A doll stroller's cloth seat rests on two 11 mm tubes and must not slide off them, yet it has to come off for washing without tools. This piece, sewn under the seat's front, keeps it there. The tubes' axes are 206.8 mm apart; their closed tips are the datum, and the last 36 mm of each is straight, and behind that it bends down by 13 degrees over the next 13 mm. The seat's middle hangs 9 mm below the tubes' axes. This piece's sides and front corners are sewn to the inside of the seat's binding. One per stroller makes 100,000 a year.

The tubes have to slide in from behind and stop at the front. A single strip across the seat does this for both: stitched to the sagging middle and sewn in at the sides, it leaves a flat sleeve round each tip.

The strip is 53 mm deep, so it covers the straight tip and the bend behind it. It runs level with the seat's middle, so there are about 3.5 mm under each straight tip to slide it in easily. Behind the bend the tube's underside has come down by 2.8 mm, which leaves about 0.7 mm at the strip's rear edge. Its sides turn up outside the tubes. At each front corner a 45 mm tab turns up ahead of the tip and stops it.

It is the same 0.5 mm woven polyester as a seat would use, so it washes and wears alike. The outline is plain, and a laser cuts it from the roll and melts the polyester's edges closed. A steel-rule die would leave them raw, and nothing binds the rear edge or the 118 mm of front edge between the tabs. The seat's binding is sewn to the sides and tabs but not folded round them, so all the edges would fray in the wash. The laser is slower than a die, as it cuts one layer at a time: in a stack, the melted edges would stick together.

The part in OpenSCAD (millimetres):

```openscad
/*
Pocket. A strip under the seat's front, stitched to its middle so that it makes a flat sleeve for each tube's tip.
Its sides and ends are turned up inside the hanging edge and sewn through the binding.
Cut by laser, which melts its edges closed
*/

$fn = 96;

TUBE = 11;
PLAY = 0.2;  // between the stroller's riveted parts
HALF_TRACK = 121;
LEAF = 3;
CLOTH = 0.5;
TAPE = 0.4;
// the seat's middle under the tubes' axes, half its width, and its folds
SEAT_LEVEL = -9;
SEAT_FLOOR = 32;
RIDGE_R = 6;
SEAM_FOLD = 0.5;
POCKET_LONG = 53;
POCKET_R = 4;
POCKET_END = 45;

R = TUBE / 2;
LAYER = LEAF + PLAY;
FIRST = HALF_TRACK - R - PLAY;
SECOND = FIRST - LAYER;
SEAT_Y = SECOND - LAYER - R;

SEAT_FRONT = CLOTH + TAPE;
SEAT_HALF = SEAT_Y + R + CLOTH + TAPE;
SEAT_RAKE = tan(atan(-SEAT_LEVEL / (SEAT_Y - SEAT_FLOOR))
    + asin(R / norm([SEAT_LEVEL, SEAT_Y - SEAT_FLOOR])));  // up to the top of a tube

low = SEAT_LEVEL - CLOTH / 2;
half = SEAT_Y + R + CLOTH / 2;

eps = 0.01;

// The room under one side of the seat, which rises to the tube and hangs down outside it
module seat_bed(level) {
    translate([SEAT_FRONT - POCKET_LONG, 0, 0])
        rotate([90, 0, 90])
            linear_extrude(POCKET_LONG)
                offset(r = RIDGE_R + level)
                    offset(delta = -RIDGE_R)
                        polygon([
                            [SEAT_FLOOR, -150],
                            [SEAT_HALF, -150],
                            [SEAT_HALF, SEAT_LEVEL + (SEAT_HALF - SEAT_FLOOR) * SEAT_RAKE],
                            [SEAT_FLOOR, SEAT_LEVEL]
                        ]);
}

// A profile with rounded lower corners, grown from the middle of the sleeve's cloth
module trough(grow, over = 0) {
    y = half + grow;
    z = low - grow;
    r = POCKET_R + grow;
    hull() {
        for (side = [-1, 1])
            translate([side * (y - r), z + r])
                circle(r);
        translate([-y, z + r])
            square([2 * y, -CLOTH + over - z - r]);
    }
}

module sleeve() {
    translate([-SEAM_FOLD - POCKET_LONG, 0, 0])
        rotate([90, 0, 90])
            linear_extrude(POCKET_LONG)
                difference() {
                    trough(CLOTH / 2);
                    trough(-CLOTH / 2, eps);
                }
}

// A point on the fold between the sleeve and a tab
function fold(r, a) = [-SEAM_FOLD + r * cos(a), SEAT_LEVEL + SEAM_FOLD + r * sin(a)];

// A tab at the front corner, turned up inside the hanging edge of the seat
module end() {
    step = 90 / 24;
    intersection() {
        translate([0, half - POCKET_R - 1, 0])
            rotate([90, 0, 0])
                linear_extrude(POCKET_END)
                    polygon([
                        [CLOTH / 2 - 3, SEAT_LEVEL - CLOTH],
                        for (a = [-90 : step : 0]) fold(SEAM_FOLD + CLOTH, a),
                        [CLOTH, R],
                        [0, R],
                        for (a = [0 : -step : -90]) fold(SEAM_FOLD, a),
                        [CLOTH / 2 - 3, SEAT_LEVEL]
                    ]);
        seat_bed(-2 * CLOTH);
    }
}

union() {
    sleeve();
    end();
    mirror([0, 1, 0]) end();
}
```
